- Joins a gearmotor's shaft to a turning plywood panel, and stops the travel at both ends. A toy has two, on different axes.
- Heights from the fixed panel's outer face: shaft shoulder at 0.2, turning panel's underside at 5.
- Shaft: 5.4 round, flats 3.7 apart above the shoulder. The gearbox boss round it is 8 across and ends below the fixed panel's face.
- Turning panel: 1.8 pilots 5.3 either side of the axis, square to the flats; a 2.5 locating hole at 6.5, a quarter turn round. Screws of 2.3 reach 4 below it.
- Fixed panel, 2.5 thick: an arc open from radius 4.1 to 10. Arcs of 330° and 105° must give 310° and 85° of travel, stopping on the locating hole's side.
- Leads pass outside a 24 mm circle.
- Torque: 0.25 N m from the shaft, 0.39 N m at a stop.
- 20,000 a year.

At 20,000 a year a mould pays, and it forms bore, dog and peg in one shot. Acetal is tough and slides well on wood.

The shaft's 0.25 N m makes a couple of about 95 N on the flats. Over 2 x 4.5 mm that is 11 MPa on average and about twice that at the flats' edges, easy for acetal but hard on a plywood edge. The bore is 0.04 tight on the flats, so the aim has no slack there.

The difference between arc and travel makes the dog 20° wide. It spans radius 5.5 to 9.5 and hangs 2.5 down. A stop loads it with 0.39 / 0.0075 = 52 N, about 17 MPa of bending at its root, and a 3.2 mm rib backs it.

The body is 20 across and 4.5 high. A collar, 7.4 across and 0.3 high, rests on the shoulder. The body is hollowed to 1.5 mm walls with 1° draft so that it cools evenly. Bosses of 4.4 take the screws, and a 2.4 peg sets the dog's direction.

The model, in build123d:

```python
"""Shaft hub. Sits with its collar on the shaft's shoulder and takes the torque from its flats to the driven panel; its dog meets the stops.
z = 0 is the underside of the body, 0.5 above the fixed panel's outer face; +z points to the turning panel."""

import math
from build123d import *

PLY = 2.5
RUNNING = 0.3
PILOT = 1.8
BOSS_D = 8
SHAFT_D = 5.4
SHAFT_FLATS = 3.7
SHOULDER = 3
SEAT = 3 * PLY  # from the gearbox's face to the driven panel
HUB_SCREW = 5.3
SHAFT_HUB_D, SHAFT_HUB_H, SHAFT_HUB_WALL, SHAFT_HUB_BOSS = 20, SEAT - SHOULDER, 1.5, 4.4
HUB_GRIP, HUB_DRAFT = 0.04, 1
COLLAR_D, COLLAR_H = BOSS_D - 2 * RUNNING, 0.3  # sets the shaft low in its end float, so that it can rise with the turning panel where the plywood is thick
DOG_R, DOG_ANGLE, DOG_L, DOG_RIB = (5.5, 9.5), 20, 2.5, 3.2
PEG_D, PEG_L, PEG_R = 2.4, 2, 6.5
UP = (Align.CENTER, Align.CENTER, Align.MIN)
DOWN = (Align.CENTER, Align.CENTER, Align.MAX)


def both(x, y):
    """A place and its mirror images in both axes."""
    return sorted({(sx * x, sy * y) for sx in (-1, 1) for sy in (-1, 1)})


def symmetric(half, mode=Mode.ADD):
    """An outline from its right half, (x, y, corner radius) from the bottom up."""
    corners = half + [(-x, y, r) for x, y, r in reversed(half)]
    Polygon(*[c[:2] for c in corners], align=None, mode=mode)
    round_corners(corners)


def round_corners(corners):
    for x, y, r in corners:
        if r:
            fillet(vertices().sort_by_distance((x, y, 0))[0], r)


def flatted(play, tight):
    """The section of the gearmotor's shaft, with play on its round and tight on its flats."""
    with BuildSketch() as section:
        Circle((SHAFT_D + play) / 2)
        Rectangle(SHAFT_FLATS - tight, 2 * SHAFT_D, mode=Mode.INTERSECT)
    return section.sketch


def sector(start, end, inner, outer):
    with BuildSketch() as ring:
        with BuildLine():
            arcs = [CenterArc((0, 0), r, start, end - start) for r in (inner, outer)]
            for t in (0, 1):
                Line(arcs[0] @ t, arcs[1] @ t)
        make_face()
    return ring.sketch


HUB_SCREWS = both(HUB_SCREW, 0)

dog = sector(-90 - DOG_ANGLE / 2, -90 + DOG_ANGLE / 2, *DOG_R)
with BuildPart() as hub:
    with BuildSketch(Plane.XZ):
        lean = math.tan(math.radians(HUB_DRAFT))
        out, boss, roof = SHAFT_HUB_D / 2, SHAFT_D / 2 + SHAFT_HUB_WALL, SHAFT_HUB_H - SHAFT_HUB_WALL
        room = out - SHAFT_HUB_WALL
        Polygon((0, 0), (boss, 0), (boss + lean * roof, roof), (room - lean * roof, roof), (room, 0), (out, 0),
                (out - lean * SHAFT_HUB_H, SHAFT_HUB_H), (0, SHAFT_HUB_H), align=None)
        round_corners([(boss, roof, 0.5), (room, roof, 0.5)])
    revolve(axis=Axis.Z)
    Cylinder(COLLAR_D / 2, COLLAR_H, align=DOWN)
    with Locations(*HUB_SCREWS):
        Cone(SHAFT_HUB_BOSS / 2, SHAFT_HUB_BOSS / 2 + lean * roof, roof, align=UP)
    for plane, width, through in ((Plane.YZ, SHAFT_HUB_WALL, True), (Plane.XZ, DOG_RIB, False)):
        with BuildSketch(plane):
            symmetric([(width / 2, 0, 0), (width / 2 + lean * roof, roof, 0)])
        extrude(amount=room + 0.5, both=through)
    extrude(flatted(HUB_GRIP, HUB_GRIP), amount=SHAFT_HUB_H, both=True, mode=Mode.SUBTRACT)
    chamfer(hub.faces().sort_by(Axis.Z)[0].inner_wires().sort_by_distance((0, 0, 0))[0].edges(), 0.3)
    with Locations(*HUB_SCREWS):
        Hole(PILOT / 2)
    extrude(dog, amount=DOG_L, dir=(0, 0, -1))
    with Locations((0, -PEG_R, SHAFT_HUB_H)):
        Cylinder(PEG_D / 2, PEG_L, align=UP)
    chamfer(hub.faces().sort_by(Axis.Z)[-1].edges(), 0.3)

result = hub.part
```
